In a welding robot's wrist, one piece carries the swinging wrist body in a fork bearing and also houses the shaft that drives the last joint. Measured outwards from the body's face: a 42 mm bore lies inside it, free to −6; six M3 tapped holes are on a 48 circle; a recess 59 across surrounds the face up to 6. The fork bearing, 55 × 72 × 9, starts at 11, and a 2 mm retaining ring of 31 bore follows it at 20.1, where it rests on the sleeve and leaves the bearing 0.1 mm. The shaft runs in two 608 bearings (22 outside, 7 wide) that start at −6 and 14, with a 13 mm spacer between their inner rings, then a 22 mm seal, 4 wide, up to 25.5; a pulley begins at 27. The fork bearing brings up to 1.5 kN. Grease must stay in; 400 a year.

All its surfaces share one axis, so it is turned, in C45, then drilled and blackened. The outside steps from a 41.97 mm pilot, 6 long, to a 58 mm flange against the body's face, a 55.01 seat that presses into the fork bearing, and a 30 mm hub that ends at 26, 1 mm short of the pulley.

Inside, two 22 mm bores take the 608s, with the seal in the outer one. The rib between them is 12.95 mm against the 13 mm spacer. Thus the inner rings clamp on the spacer and the outer rings keep 0.05 mm of play.

A groove in the pilot holds an O-ring against the grease. Six 3.4 mm holes run right through inside the fork bearing, so the sleeve comes out whole with its bearings. At the face, 1,500 × 15.5 N mm stresses it to little over 1 MPa.

The part in FreeCAD (millimetres):

```python
"""Bevel sleeve. Z points outwards along the shaft, and the body's face is at z = 30."""

import math
import FreeCAD as App
import Part
from FreeCAD import Vector

CLEAR = {3: 3.4, 4: 4.5, 5: 5.5, 6: 6.6, 8: 9, 10: 11, 16: 18}
LEAD_IN = 0.5
FIT = 0.03  # comes off a spigot that slides into its seat
PRESS = 0.01


def ring(count, circle, first=0):
    return [(circle / 2 * math.cos(a), circle / 2 * math.sin(a)) for a in (math.radians(first + 360 * k / count) for k in range(count))]


def oblong(u0, u1, v0, v1):
    return [(u0, v0), (u1, v0), (u1, v1), (u0, v1)]


PILOT_GROOVE = (2, 1.15)
J5_UNIT = (93, 72, 54, 25, 46, 56)  # the reducer in the fork's other side; only its body, 72 across, counts here: the fork bearing has the same outside
FORK_BEARING, SHAFT_BEARING = (55, J5_UNIT[1], 9), (8, 22, 7)  # 6811 and 608
SLEEVE_Y = (24, 30, 56)
SLEEVE_PILOT = 42
SLEEVE_FLANGE = 58
SLEEVE_HUB = 30
SLEEVE_TAPS = ring(6, 48, 30)  # inside the fork bearing: the sleeve centres itself before they are tightened, and comes out with its bearings
FORK_BEARING_Y, SHAFT_BEARING_Y = 41, (SLEEVE_Y[0], 44)
FORK_RETAINER_Y = FORK_BEARING_Y + FORK_BEARING[2] + 0.1
BEVEL_PLAY = 0.05  # the inner rings are pressed on the bevel shaft; the outer rings slide in the sleeve, with this play at the rib between them
SLEEVE_RIB_Y = (SHAFT_BEARING_Y[0] + SHAFT_BEARING[2], SHAFT_BEARING_Y[1] - BEVEL_PLAY)
SLEEVE_HOLES = [
    Part.makeCylinder(CLEAR[3] / 2, FORK_RETAINER_Y - SLEEVE_Y[1], Vector(x, y, SLEEVE_Y[1]))
    for x, y in SLEEVE_TAPS
]


def spin(profile):
    """Revolves corners (radius, height) about Z."""
    points = [Vector(r, 0, z) for r, z in profile]
    face = Part.Face(Part.makePolygon(points + points[:1]))
    return face.revolve(Vector(0, 0, 0), Vector(0, 0, 1), 360)


def stepped(steps):
    """The profile of one side of a round piece from steps (diameter, from, to)."""
    return [(d / 2, z) for d, *ends in steps for z in ends]


def broken(profile, by=LEAD_IN):
    """A turned profile with its outside corners chamfered."""
    points, out = [Vector(r, z, 0) for r, z in profile], []
    for k, p in enumerate(points):
        a, b = points[k - 1] - p, points[(k + 1) % len(points)] - p
        sharp = p.x > 0 and b.cross(a).z > 0 and min(a.Length, b.Length) > 2.9 * by
        out += [p + a * (by / a.Length), p + b * (by / b.Length)] if sharp else [p]
    return [(p.x, p.y) for p in out]


def pilot_groove(d, z):
    width, depth = PILOT_GROOVE
    return oblong(d / 2 - depth, d / 2, z - width / 2, z + width / 2)


SLEEVE_RING = (SLEEVE_PILOT, sum(SLEEVE_Y[:2]) / 2)
SLEEVE = broken(
    stepped([(SLEEVE_PILOT - FIT, *SLEEVE_Y[:2]), (SLEEVE_FLANGE, SLEEVE_Y[1], FORK_BEARING_Y), (FORK_BEARING[0] + PRESS, FORK_BEARING_Y, FORK_RETAINER_Y), (SLEEVE_HUB, FORK_RETAINER_Y, SLEEVE_Y[2])])
    + stepped([(SHAFT_BEARING[1], SLEEVE_Y[0], SLEEVE_RIB_Y[0]), (19, *SLEEVE_RIB_Y), (SHAFT_BEARING[1], SLEEVE_RIB_Y[1], SLEEVE_Y[2])])[::-1],
    0.3,
)

sleeve = spin(SLEEVE)
sleeve = sleeve.cut(spin(pilot_groove(*SLEEVE_RING)))
sleeve = sleeve.cut(SLEEVE_HOLES)

result = sleeve.removeSplitter()
Part.show(result)
```
